Both end-of-travel sensors of a lift are to be switched by one piece on the carriage's right end face, 300 a year. That face has two M3 threads, one 18 mm above the other; the lower one is the datum. The home sensor looks down a vertical line 29.5 mm inward of the face and 9.5 in front of the screws, through an 8.5 mm hole, and should switch at an edge 47 mm up. A groove 5 mm wide in the carriage leads there, open between 16 and 28 mm up. The limit sensor's beam lies 6 mm outward and 28.5 behind, and needs an edge 6.5 mm below the datum. Both sensor slots are 5 mm wide. The switching points must be adjustable by 1.5 mm either way, and a hand may lift with 100 N on the outer blade.

One laser-cut blank gives both switching edges in a single outline, so their spacing does not depend on the bends. It is 2 mm stainless 304, tumbled and blackened; 2 mm leaves 1.5 either side in a 5 mm slot.

An arm 8 mm high bends inward through the groove and carries a blade 4 mm wide up to the home edge. The narrow blade passes the 8.5 mm hole with room to spare. Within the 12 mm groove the arm keeps 2 mm above and below, enough for the adjustment.

At the rear a flange bends outward and reaches 2.5 mm past the limit beam. It is 16 mm high, so a lifting hand loads it on edge. Behind the bend, 100 N × 5 mm twists the sheet with 3 × 500 / (16 × 2²) = 23 MPa.

The screw slots are 3.2 mm wide and 3 mm longer than that, for 1.5 mm either way.

CAD program (CadQuery, mm):

```python
"""Sensor flag. It lies on the carriage's right end. An arm bent inward carries the blade for the home sensor; a flange bent outward dips into the limit sensor.
The origin is the lift's, with y to the rear and z up: the lower screw, the datum, meets the carriage's end face at x 59, y -14.5, z 70."""

import math

import cadquery as cq

FLANGE_T = 10
PILOT_H = 1.5
POST_L = 91
FRAME_W = 118
SEAT_Y = 16
BLOCK_H = 24
PLATE_T = 19
LANE_H = 7
CARRIAGE_Z = 78
CARRIAGE_H = 40
BLOCK_Y = SEAT_Y - BLOCK_H
HEEL_H = 3
BUFFER_STROKE = 2
SENSOR_H = 15
SENSOR_BEAM = 2.5
HOME_FORK = 5.5
HOME_X, HOME_Y = 29.5, -24
LIMIT_X, LIMIT_Y = 65, 14
MOUNT_H = 6
FLAG_T, FLAG_R, FLAG_TOP, FLAG_ARM_H, HOME_BLADE_W, LIMIT_BLADE_H, LIMIT_BLADE_REACH = 2, 2, 96, 8, 4, 16, 2.5
FLAG_SLOT_W = 3.2
FLAG_SETTING = 1.5
FLAG_SCREWS = [(-14.5, z) for z in (70, 88)]  # y and z, in the carriage's right end
Z_FLANGE = PILOT_H + FLANGE_T
Z_PLATE = Z_FLANGE + POST_L
Z_TOP = Z_PLATE + PLATE_T
BRAKING = 2
SOLID = [Z_FLANGE - CARRIAGE_Z + CARRIAGE_H / 2 + HEEL_H, Z_PLATE + LANE_H - CARRIAGE_Z - CARRIAGE_H / 2]  # how far the carriage can go down and up from here to its metal stops
TRAVEL = [SOLID[0] + BUFFER_STROKE, SOLID[1] - BUFFER_STROKE]
LIMIT_AT, HOME_AT = TRAVEL[0] + BRAKING, TRAVEL[1] - BRAKING  # where the flag cuts each beam
FLAG_TIP = Z_TOP + MOUNT_H - HOME_FORK + SENSOR_BEAM - HOME_AT
FLAG_LOW = Z_FLANGE + SENSOR_H - SENSOR_BEAM - LIMIT_AT

x, radius = FRAME_W / 2 + FLAG_T / 2, FLAG_R + FLAG_T / 2
front, rear = HOME_Y + radius, LIMIT_Y - radius
flag = (
    cq.Workplane("YZ", origin=(x, 0, 0))
    .polyline([(front, FLAG_LOW), (rear, FLAG_LOW), (rear, FLAG_LOW + LIMIT_BLADE_H), (BLOCK_Y, FLAG_TOP), (front, FLAG_TOP)])
    .close()
    .pushPoints(FLAG_SCREWS)
    .slot2D(2 * FLAG_SETTING + FLAG_SLOT_W, FLAG_SLOT_W, 90)
    .extrude(FLAG_T / 2, both=True)
)

# each bend is drawn from its centre; across and out point along x and y, away from the plate
inner, outer, diagonal = FLAG_R, FLAG_R + FLAG_T, math.sqrt(0.5)
for y, across, out, tip, low, height in (
    (front, -1, -1, HOME_X - HOME_BLADE_W / 2, FLAG_TOP - FLAG_ARM_H, FLAG_ARM_H),
    (rear, 1, 1, LIMIT_X + LIMIT_BLADE_REACH, FLAG_LOW, LIMIT_BLADE_H),
):
    bend_x = x + across * radius
    arm = (
        cq.Workplane("XY", origin=(bend_x, y, low))
        .moveTo(-across * inner, 0)
        .threePointArc((-across * inner * diagonal, out * inner * diagonal), (0, out * inner))
        .lineTo(tip - bend_x, out * inner)
        .lineTo(tip - bend_x, out * outer)
        .lineTo(0, out * outer)
        .threePointArc((-across * outer * diagonal, out * outer * diagonal), (-across * outer, 0))
        .close()
        .extrude(height)
    )
    flag = flag.union(arm)

blade = (
    cq.Workplane("XY", origin=(HOME_X, HOME_Y, FLAG_TOP))
    .rect(HOME_BLADE_W, FLAG_T)
    .extrude(FLAG_TIP - FLAG_TOP)
)

result = flag.union(blade)
```
